- Fixed point in a foam aircraft body to which a removable wing is screwed.
- Datum: the screw's axis, and the floor of the bay in which the part sits. x runs outboard, y aft, z up.
- The bay's outer wall is at x = 7 and its front wall at y = -7; the corner between them is rounded to a radius of 3 mm.
- The floor has an opening 9 mm wide in y, from x = -5.6 to the outer wall. A tongue 8 mm wide and 2.5 mm thick slides in under the part from outboard and is clamped against its underside.
- An M3 × 6 screw comes up through the tongue and needs a thread that lasts.
- Two connectors up to 7 mm high lie on top; keep the part under 7 mm high.
- Load: a 70 g wing at 8 g sideways, about 5.5 N outboard. Lift is carried elsewhere.
- 600 a year; wings are changed in service.

Foam can't hold a thread, so this block carries a threaded insert, 4 mm long, and spreads the pull. I print it in PA12: it is small, and the insert melts in.

It measures 13.8 × 13.6 mm, which bridges the 9 mm opening and leaves 2.3 mm of glued floor on each side. Its outer face stands 0.1 mm from the bay's wall, so a sideways pull bears on the foam as well as on the glue.

The height of 4.5 mm takes the 4 mm insert in a plain 4 mm through hole. Two slots of 9 × 2 mm, 3 mm deep, lighten the top and leave a closed underside for the tongue. The lower edges at both ends in x are bevelled about 1 mm, so the tongue slides under without catching. With both ends alike, it fits either side of the aircraft.

The part in FreeCAD (millimetres):

```python
"""Root anchor."""

import math

import FreeCAD as App
import Part
from FreeCAD import Vector

ROOT_ANCHOR = (13.8, 13.6, 4.5)  # on the side bay's floor, against its outer wall
SIDES = (1, -1)


def pair(u, v):
    return [(side * u, v) for side in SIDES]


def slot(x, y, z, length, width):
    """Face of a slot that runs along Y, centred on x, y."""
    r = width / 2
    h = length / 2 - r
    a = Vector(x + r, y - h, z)
    b = Vector(x + r, y + h, z)
    c = Vector(x - r, y + h, z)
    d = Vector(x - r, y - h, z)
    edges = [
        Part.LineSegment(a, b).toShape(),
        Part.Arc(b, Vector(x, y + h + r, z), c).toShape(),
        Part.LineSegment(c, d).toShape(),
        Part.Arc(d, Vector(x, y - h - r, z), a).toShape(),
    ]
    return Part.Face(Part.Wire(edges))


length, width, height = ROOT_ANCHOR
anchor = Part.makeBox(length, width, height, Vector(-length / 2, -width / 2, 0))
corners = [e for e in anchor.Edges if e.BoundBox.ZLength > height / 2]
anchor = anchor.makeFillet(3, corners)
anchor = anchor.cut(Part.makeCylinder(2, height))

# lightening
for x, y in pair(4.8, 0):
    anchor = anchor.cut(slot(x, y, height, 9, 2).extrude(Vector(0, 0, -3)))

# lead-in for the tongue
d = 1.4 / math.sqrt(2)
for x, z in pair(length / 2, 0):
    diamond = Part.makePolygon([
        Vector(x + d, -width, z),
        Vector(x, -width, z + d),
        Vector(x - d, -width, z),
        Vector(x, -width, z - d),
        Vector(x + d, -width, z),
    ])
    anchor = anchor.cut(Part.Face(diamond).extrude(Vector(0, 2 * width, 0)))

result = anchor.removeSplitter()
Part.show(result)
```
